- Marks a speed controller on a quadcopter's arm.
- Goes on the smooth clear plastic sleeve round the controller. The flat area there is about 15 mm along the arm and 16 mm across it; beyond that the sleeve slopes or curves.
- The sleeve may reach about 70 °C, and a propeller's wash streams past it all the time in flight.
- No load but the air stream.
- 12,000 a year, put on by hand.

It has to stay flat and stuck on warm plastic in moving air. Self-adhesive polyester film stands 70 °C, and at 0.1 mm thick it offers the air almost no edge.

The shape is an oval, 15 mm across the arm and 10.2 mm along it. It stays wholly on the sleeve's flat area, so no part has to bend over a slope. An oval also has no corners where peeling could start. Labels are die cut from a roll in one stroke.

The model, in FreeCAD:

```python
"""Label."""

import FreeCAD as App
import Part
from FreeCAD import Vector

LABEL_W = 10.2
LABEL_L = 15
LABEL_T = 0.1

# The major axis lies along Y
ellipse = Part.Ellipse(
    Vector(0, LABEL_L / 2, 0), Vector(-LABEL_W / 2, 0, 0), Vector(0, 0, 0)
)
label = Part.Face(Part.Wire([ellipse.toShape()])).extrude(Vector(0, 0, LABEL_T))

result = label
Part.show(result)
```
